Weather cover for the top half of a cargo drone's body; 100 a year. It carries no flight loads.

Datum: aircraft centre at the seam with the lower shell; x forward, y left, z up, mm.

- Seam outline without arm roots: x −214 to 264, y ±197.
- Arm mouths, 64 inside for a foam seal: four centred 279.5 out at 30°, 90°, 270° and 330°; two near (−204, ±227), heading ±163°.
- Inner frame: y ±182 at z = 46.
- Fourteen M4 pillars end at z = 69.5: (−144/174, 0), (−20/50, ±112), (−91.9/121.9, ±109.2), (−140.9/170.9, ±61.1). They also hold a hatch, 334 × 240 with 80 corners, on a soft gasket 16 wide.
- Aerial masts at (0, ±226, 58): 8 mm spigot, small screws at x ±9.5.
- Battery opening at the tail: y ±167.2, up to z = 48.2.
- Nose screws, 2.9 mm: y ±24, z = 20.
- Rain, sun.

This is a large, thin cover at 100 a year, so I vacuum-form it from ASA, which stands sunlight. The wall is 2 mm. All sides lean 3° from the seam, so the shell leaves its mould, and every opening is cut afterwards on the router.

The arm roots are flares that grow out of the body and end in half mouths 68 mm across outside, or 64 mm inside for the seal. Two bosses with flat tops carry the masts.

The crown is flat where the hatch seals. Its opening is the hatch's outline set in by 16 mm, the gasket's width, so the whole gasket has a land. A 2 mm crown would sink away from the gasket over a long span, but the pillars stand only 61 to 72 mm apart and hold it up.

At the seam the edge stops 0.2 mm short of the lower shell, to leave room for sealant.

The model, in build123d:

```python
"""Upper shell. Here z is the height over the ground: the seam, z = 0 in the brief, lies at z = 382."""

import functools
import math
from build123d import *

ROTOR_R = 700
ARM_L = 411  # collar to motor axis
DIHEDRAL = 3
SEAM_Z = 382  # height of the collars and of the seam between the shells
REAR_HEADING = 163  # the rear arms leave beside the packs, so that all six have one length
ARMS = [(30, 30), (90, 90), (150, REAR_HEADING), (210, -REAR_HEADING), (270, 270), (330, 330)]  # bearing of the motor, heading of the arm
REAR = (2, 3)
BOND_LINE = 0.2  # of sealant between the shells
WALL = 2
DRAFT = math.tan(math.radians(3))
BELLY_Z, CROWN_Z = 311, 453.5
CHEEK_ANGLE = 58
PLAN = (197, 221, 264, 214)  # side, cheek, nose and tail, from the centre at the seam
PLAN_RADII = (30, 110, 70)  # tail corner, shoulder, nose corner
TUCK = {-1: ((13, 4), (53, 3), (72, 3), (4, 4)), 1: ((46, 5), (34, 6), (34, 6), (34, 5))}  # how far each draws in at belly and crown, and how late
SOCKET_END = 9.5  # inboard of the collar's middle
SOCKET = [(SOCKET_END, 34, 34, 34, 34, 2.0), (35, 36, 36, 35, 38, 2.1), (62, 39, 39, 37, 43, 2.2), (89, 46, 46, 42, 50, 2.3),
    (116, 56, 56, 49, 56, 2.4), (143, 66, 66, 54, 59, 2.4)]
FAIRING = [(SOCKET_END, 34, 34, 34, 34, 2.0), (38, 37, 44, 38, 39, 2.5), (68, 39, 54, 42, 42, 2.9), (98, 38, 60, 44, 43, 3.0),
    (128, 26, 62, 43, 43, 2.8), (158, 3, 62, 40, 41, 2.4)]
LOBE_R = 21
BOSS_EDGE = 3
MAST_Y, MAST_Z, MAST_BOSS_R, MAST_HOLE, MAST_SCREW_X = 226, 440, 16, 8.2, 9.5
BAY_Y, BAY_Z, BAY_X = 167.2, (313.8, 430.2), -196  # opening in the tail; sealant fills the gap round what stands in it
HATCH_X, HATCH_L, HATCH_W, HATCH_R = 15, 334, 240, 80
HATCH_RIM = 16
HATCH_SCREW_X, HATCH_SCREW_ANGLES = 35, (17, 74)  # on the sides and round the corners, close enough to hold the crown up to the gasket
LEG_X = 92
LEG_Y = 169
NOSE_SCREWS = [(y, z) for y in (-24, 24) for z in (370, 402)]
FORE = Rot(0, 90, 0)
ON = (Align.CENTER, Align.CENTER, Align.MIN)
SIDES = (1, -1)
M3_HOLE = 3.4
M4_HOLE = 4.5
SMALL_HOLE = 2.4


def polar(r, angle):
    return r * math.cos(math.radians(angle)), r * math.sin(math.radians(angle))


def root_place(k, dihedral=DIHEDRAL):
    """The middle of an arm's collar, with x along the arm."""
    bearing, heading = ARMS[k]
    (x, y), (dx, dy) = polar(ROTOR_R, bearing), polar(ARM_L, heading)
    return Pos(x - dx, y - dy, SEAM_Z) * Rot(0, 0, heading) * Rot(0, -dihedral, 0)


def reach(face, z, wall=0):
    """How far side (0), cheek (1), nose (2) or tail (3) of the skin lies from the centre at a height."""
    side = 1 if z > SEAM_Z else -1
    high, h, (tuck, p) = (CROWN_Z - SEAM_Z if side > 0 else SEAM_Z - BELLY_Z), abs(z - SEAM_Z), TUCK[side][face]
    return PLAN[face] - DRAFT * h - tuck * (h / high) ** p - wall * math.hypot(1, DRAFT + p * tuck / high * (h / high) ** (p - 1))


def plan_outline(z, side, cheek, nose, tail, wall):
    c, s = polar(1, CHEEK_ANGLE)
    corners = [(-tail, side), ((cheek - side * s) / c, side), (nose, (cheek - nose * c) / s)]
    with BuildSketch(Plane.XY.offset(z)) as outline:
        Polygon(*corners[::-1], *[(x, -y) for x, y in corners], align=None)
        for (x, y), radius in zip(corners, PLAN_RADII):
            fillet([v for v in outline.vertices() if math.hypot(v.X - x, abs(v.Y) - y) < 0.01], radius - wall)
    return outline.sketch.face()


def hull(side, wall):
    """The body above (1) or below (-1) the seam; with a wall, the room inside it."""
    high = CROWN_Z - SEAM_Z if side > 0 else SEAM_Z - BELLY_Z
    levels = [SEAM_Z + side * (high - wall) * (1 - (1 - k / 10) * (1 - k / 20)) for k in range(11)]
    return Solid.make_loft([plan_outline(z, *[reach(face, z, wall) for face in range(4)], wall).outer_wire() for z in levels])


def arch(x, left, right, high, fullness):
    """Half a socket's section, standing on the seam with draft."""
    middle, half, lean = (left - right) / 2, (left + right) / 2, DRAFT * abs(high)
    turns = [math.radians(a) for a in (0, 11, 27, 45, 63, 79, 90, 101, 117, 135, 153, 169, 180)]
    points = []
    for t in turns:
        r = (abs(math.cos(t)) ** fullness + abs(math.sin(t)) ** fullness) ** (-1 / fullness)
        points.append(Vector(x, middle + (half - lean * r * math.sin(t)) * r * math.cos(t), high * r * math.sin(t)))
    curve = Edge.make_spline(points, [Vector(0, -lean, high), Vector(0, -lean, -high)], parameters=turns)
    return Wire([curve, Edge.make_line(points[-1], points[0])])


def socket(k, side, wall, beyond=0):
    """The flare round an arm's root; beyond lengthens its mouth."""
    rows = FAIRING if k in REAR else SOCKET
    sections = []
    for i, row in enumerate(rows):
        a, b = rows[max(i - 1, 0)], rows[min(i + 1, len(rows) - 1)]
        outer, inner, up, down = [row[j] - wall * math.hypot(1, (b[j] - a[j]) / (b[0] - a[0])) for j in range(1, 5)]
        flanks = (outer, inner) if k > 2 else (inner, outer)
        sections.append(arch(-row[0], *flanks, up if side > 0 else -down, row[5]))
    flare = Solid.make_loft(sections)
    if beyond:
        flare = flare.fuse(Solid.extrude(Face(sections[0]), (beyond, 0, 0)))
    return root_place(k, 0) * flare


@functools.cache
def skin(side, wall, beyond=0):
    """Half the fuselage as one solid, or the room inside it."""
    bosses = []
    for way in SIDES:
        if side > 0:
            high = MAST_Z - wall - SEAM_Z
            bosses.append(Solid.make_cone(MAST_BOSS_R - wall + 2 * DRAFT * high, MAST_BOSS_R - wall, high, Plane((0, way * MAST_Y, SEAM_Z))))
        for x in (LEG_X, -LEG_X) * (side < 0):
            high = SEAM_Z - BELLY_Z - wall
            with BuildSketch(Plane.XY.offset(BELLY_Z + wall)) as foot:
                SlotCenterPoint((x, way * (LEG_Y - 25)), (x, way * LEG_Y), 2 * (LOBE_R - wall))
            bosses.append(Solid.extrude_taper(foot.sketch.face(), (0, 0, high), -math.degrees(math.atan(DRAFT))))
    body, *bosses = [solid.fillet(BOSS_EDGE - wall, solid.edges().group_by(Axis.Z)[-1 if side > 0 else 0]) for solid in (hull(side, wall), *bosses)]
    return body.fuse(*[socket(k, side, wall, beyond) for k in range(6)], *bosses).clean()


def shell(side):
    """What the two shells share: the wall, the opening for the packs and the camera bracket's holes."""
    with BuildPart() as half:
        add(skin(side, 0))
        add(skin(side, WALL, 2), mode=Mode.SUBTRACT)
        with Locations((BAY_X - 15, 0, BAY_Z[0])):
            Box(30, 2 * BAY_Y, BAY_Z[1] - BAY_Z[0], align=ON, mode=Mode.SUBTRACT)
        with Locations(*[Pos(PLAN[2], y, z) * FORE for y, z in NOSE_SCREWS if (z - SEAM_Z) * side > 0]):
            Cylinder(M3_HOLE / 2, 20, mode=Mode.SUBTRACT)
    return half.part


HATCH_QUARTER = [(HATCH_SCREW_X, (HATCH_W - HATCH_RIM) / 2)] + [(HATCH_L / 2 - HATCH_R + x, HATCH_W / 2 - HATCH_R + y)
    for x, y in (polar(HATCH_R - HATCH_RIM / 2, angle) for angle in HATCH_SCREW_ANGLES)]
HATCH_SCREWS = [(HATCH_X + end * (HATCH_L - HATCH_RIM) / 2, 0) for end in SIDES] + [(HATCH_X + end * x, way * y)
    for x, y in HATCH_QUARTER for end in SIDES for way in SIDES]


def hatch_outline(inset, z=0):
    with BuildSketch(Plane.XY.offset(z)) as outline:
        with Locations((HATCH_X, 0)):
            RectangleRounded(HATCH_L - 2 * inset, HATCH_W - 2 * inset, HATCH_R - inset)
    return outline.sketch.face()


with BuildPart() as upper:
    add(shell(1))
    with Locations((0, 0, SEAM_Z)):
        Box(2 * ROTOR_R, 2 * ROTOR_R, 2 * BOND_LINE, mode=Mode.SUBTRACT)
    extrude(hatch_outline(HATCH_RIM, CROWN_Z + 1), -WALL - 2, mode=Mode.SUBTRACT)
    with Locations(*[(x, y, CROWN_Z) for x, y in HATCH_SCREWS]):
        Cylinder(M4_HOLE / 2, 8, mode=Mode.SUBTRACT)
    with Locations(*[(0, way * MAST_Y, MAST_Z) for way in SIDES]):
        Cylinder(MAST_HOLE / 2, 8, mode=Mode.SUBTRACT)
        with Locations((MAST_SCREW_X, 0), (-MAST_SCREW_X, 0)):
            Cylinder(SMALL_HOLE / 2, 8, mode=Mode.SUBTRACT)

result = upper.part
```
